Inside a palletizer's column a weight balances part of the lifting arm. It hangs on two chains and runs up and down at 600 mm/s. Positions are from the column's axis, x forward.

- Mass: 90 to 110 kg.
- Chains: two M10 anchors with 20 mm of thread, at x = 80, y = ±55, on top.
- Guides: two 20 mm rods at x = 80, y = ±140. Plastic shoes slide on them, two on top and two below. Each is held by two M8 screws at x = 80 ± 14, y = ±95.
- Room: a motor ends at x = -15 and the column's front wall begins at x = 167. The rods' inner edges are at y = ±130. Height 315 mm at most.
- It may never touch motor, wall or rods.

Mass in little room calls for solid steel. A billet of 160 × 250 × 310 mm weighs 97 kg (0.0124 m³ × 7,850). Sawn S235 needs no mould or pattern, and its faces need no machining, since the shoes do the guiding.

The block is centred on the chains and rods at x = 80. It then spans x = 0 to 160, 15 mm from the motor and 7 mm from the wall. At y = ±125 it clears the rods by 5 mm.

The only work left is tapping. Four M8 holes in each end hold the shoes, and two M10 holes on top take the chain anchors. The anchors lie on the block's centre line, so it hangs straight. At a hard 6 m/s² each carries about 0.8 kN, little for an M10 thread.

The part in CadQuery (millimetres):

```python
"""Counterweight. The origin is the middle of its underside, 80 mm in front of the column's axis."""

from math import radians, tan
import cadquery as cq

PITCH = {3: 0.5, 4: 0.7, 5: 0.8, 6: 1, 8: 1.25, 10: 1.5, 12: 1.75, 14: 2}
TAP_DRILL = {3: 2.5, 4: 3.3, 5: 4.2, 6: 5, 8: 6.8, 10: 8.5, 12: 10.2, 14: 12}
BLIND = {4: 10, 5: 12, 6: 14, 8: 17, 10: 24, 12: 22}  # depth of blind threads
ROLLER_Y = 55
WEIGHT = (160, 250, 310)
SHOE_SCREWS = (14, 95)


def drill_depth(d):
    return BLIND[d] + round(3 * PITCH[d])


def tapped_holes(places, d):
    """A blind thread below each of the places, with its tap drill's run-out and point."""
    core, thread, depth = TAP_DRILL[d] / 2, BLIND[d], drill_depth(d)
    cutter = (
        cq.Workplane("XZ")
        .polyline([(0, 0), (d / 2, 0), (d / 2, -thread), (core, -thread), (core, -depth), (0, -depth - core / tan(radians(59)))])
        .close()
        .revolve(360, (0, 0), (0, 1))
        .val()
    )
    return places.eachpoint(lambda loc: cutter.moved(loc), useLocalCoordinates=True)


SHOE_HOLES = [(u * SHOE_SCREWS[0], v * SHOE_SCREWS[1]) for v in (-1, 1) for u in (-1, 1)]

top = cq.Workplane("XY", origin=(0, 0, WEIGHT[2]))
underside = cq.Workplane(cq.Plane(origin=(0, 0, 0), xDir=(1, 0, 0), normal=(0, 0, -1)))

result = (
    cq.Workplane("XY")
    .box(*WEIGHT, centered=(True, True, False))
    .cut(tapped_holes(top.pushPoints(SHOE_HOLES), 8))
    .cut(tapped_holes(underside.pushPoints(SHOE_HOLES), 8))
    .cut(tapped_holes(top.pushPoints([(0, s * ROLLER_Y) for s in (-1, 1)]), 10))
)
```
